On both ends of every stator tooth the coil turns over an insulating piece; one design serves both ends. Heights are from the stack's end face, radii along the tooth's centreline.
- Tooth 9.5 wide, 33 to 56 out; a 3 mm hole at radius 60.
- Slot films stand 3 mm out beside the tooth, 0.27 thick with their play.
- Coil: 98 turns, 37 to 55.6 out, wound by a needle that passes between neighbours 30 degrees apart in a 3.2 mm lane.
- A circuit board, 1.6 thick, lies at height 19 on the rear end, with a 2.4 mm hole at radius 58.
- Two barbed pins, 1.2 x 13, at (58.7, ±7) take the wire ends and must come through the board.
- Stay between a 65 mm rotor and a 125.5 mm bore.
- Up to 153 °C, soldering close by; 144,000 a year.

Solder heat and a hot winding rule out the cheaper nylons, so this is moulded in PPS-GF40. A saddle as wide as the tooth rises 8 mm, with a rounded crest that leads the wire from one slot film to the other. It is hollow underneath, with 1.5 mm walls.

Two cheeks hold the turns. The inner one is 14.5 mm wide, which leaves about 3.3 mm to its neighbour for the needle. The outer one is 19 mm high, and two slots in it let the wire ends out.

Behind it stand two posts, 12.5 mm high, with tight holes 4 mm deep for the pins. The pins then end at 21.5 mm, 0.9 mm above the board. A column between the posts carries the board at 19 mm and locates it with a 2.2 mm peg. A peg under the foot enters the stack's hole.

The part in CadQuery (millimetres):

```python
"""Tooth insulator."""

from math import radians, tan
import cadquery as cq

TOOTH_W = 9.5
SLOT_TOP = 35
SLOT_BOTTOM = 56
PIN_HOLE_D = 3
PIN_HOLE_R = 60
LINER_T = 0.25
LINER_PLAY = 0.02
LINER_OVER = 3
COIL_IN = TOOTH_W / 2 + LINER_PLAY + LINER_T
CHEEK_T, INNER_CHEEK_W, INNER_CHEEK_H, OUTER_CHEEK_W, OUTER_CHEEK_H, PEG_DEPTH = 1.5, 14.5, 13, 24, 19, 3
POST_XY, POST_D, POST_H, WIRE_SLOT_W = (58.7, 7), 3.4, 12.5, 2
TERMINAL_D = 1.2
TERMINAL_DEPTH = 4
TERMINAL_GRIP = 0.01
RING_PEG_R, RING_PEG_D, RING_PEG_H, RING_COLUMN_D = 58, 2.2, 2.5, 3.4


def slope(depth, angle):
    return depth * tan(radians(angle))


POSTS = [(POST_XY[0], side * POST_XY[1]) for side in (-1, 1)]  # of a coil's start and end


def cone(d, z0, z1, angle):
    """A boss or cored hole, d across at z0, that narrows toward z1."""
    return (
        cq.Workplane("XZ")
        .polyline([(0, z0), (d / 2, z0), (d / 2 - slope(abs(z1 - z0), angle), z1), (0, z1)])
        .close()
        .revolve(360, (0, 0, 0), (0, 1, 0))
    )


def make_tooth_insulator():
    """A saddle on the end of the tooth on +x, between two cheeks; the liners overlap its flanks, and a peg in its foot enters the stack.

    Behind the outer cheek stand the posts of the coil's two terminals, and a column whose peg locates the connection ring.
    """
    half, crest, length = TOOTH_W / 2, LINER_OVER + COIL_IN, SLOT_BOTTOM - SLOT_TOP + 1
    end = cq.Workplane("YZ", origin=(SLOT_TOP - 0.5, 0, 0))
    flanks = (
        end.polyline([(-half, 0), (half, 0), (half - 0.2, crest + 1), (0.2 - half, crest + 1)])
        .close()
        .extrude(length)
    )
    tunnel = (
        end.polyline([
            (CHEEK_T - half, 0),
            (half - CHEEK_T, 0),
            (half - CHEEK_T - 0.15, crest - CHEEK_T),
            (CHEEK_T + 0.15 - half, crest - CHEEK_T),
        ])
        .close()
        .extrude(length)
        .edges("|X and >Z")
        .fillet(3)
    )
    insulator = end.slot2D(2 * crest, 2 * COIL_IN, 90).extrude(length).intersect(flanks).cut(tunnel)

    for face, way, w, h in ((SLOT_TOP, -1, INNER_CHEEK_W, INNER_CHEEK_H), (SLOT_BOTTOM, 1, OUTER_CHEEK_W, OUTER_CHEEK_H)):
        cheek = cq.Workplane("XY").center(face + way * CHEEK_T / 2, 0).rect(CHEEK_T, w).extrude(h, taper=0.5)
        insulator = insulator.union(cheek)

    foot_start, foot_end = SLOT_BOTTOM + CHEEK_T / 2, PIN_HOLE_R + 2
    foot = (
        cq.Workplane("XY")
        .center((foot_start + foot_end) / 2, 0)
        .rect(foot_end - foot_start, 2 * PIN_HOLE_D)
        .extrude(CHEEK_T, taper=1)
    )
    insulator = (
        insulator.union(foot)
        .union(cone(PIN_HOLE_D - 0.04, 0, -PEG_DEPTH, 1).translate((PIN_HOLE_R, 0, 0)))
        .union(cone(RING_COLUMN_D, 0, OUTER_CHEEK_H, 0.5).translate((RING_PEG_R, 0, 0)))
        .union(cone(RING_PEG_D, OUTER_CHEEK_H, OUTER_CHEEK_H + RING_PEG_H, 2).translate((RING_PEG_R, 0, 0)))
    )

    for x, y in POSTS:
        insulator = insulator.union(cone(POST_D, 0, POST_H, 0.5).translate((x, y, 0)))
    terminals = (
        cq.Workplane("XY", origin=(0, 0, POST_H))
        .pushPoints(POSTS)
        .circle((TERMINAL_D - TERMINAL_GRIP) / 2)
        .extrude(-TERMINAL_DEPTH)
    )
    insulator = insulator.cut(terminals)

    for _, y in POSTS:
        slot = [
            (y - WIRE_SLOT_W / 2, POST_H),
            (y + WIRE_SLOT_W / 2, POST_H),
            (y + WIRE_SLOT_W / 2 + 0.3, OUTER_CHEEK_H),
            (y - WIRE_SLOT_W / 2 - 0.3, OUTER_CHEEK_H),
        ]
        insulator = insulator.cut(
            cq.Workplane("YZ", origin=(SLOT_BOTTOM, 0, 0)).polyline(slot).close().extrude(CHEEK_T)
        )
    return insulator


result = make_tooth_insulator()
```
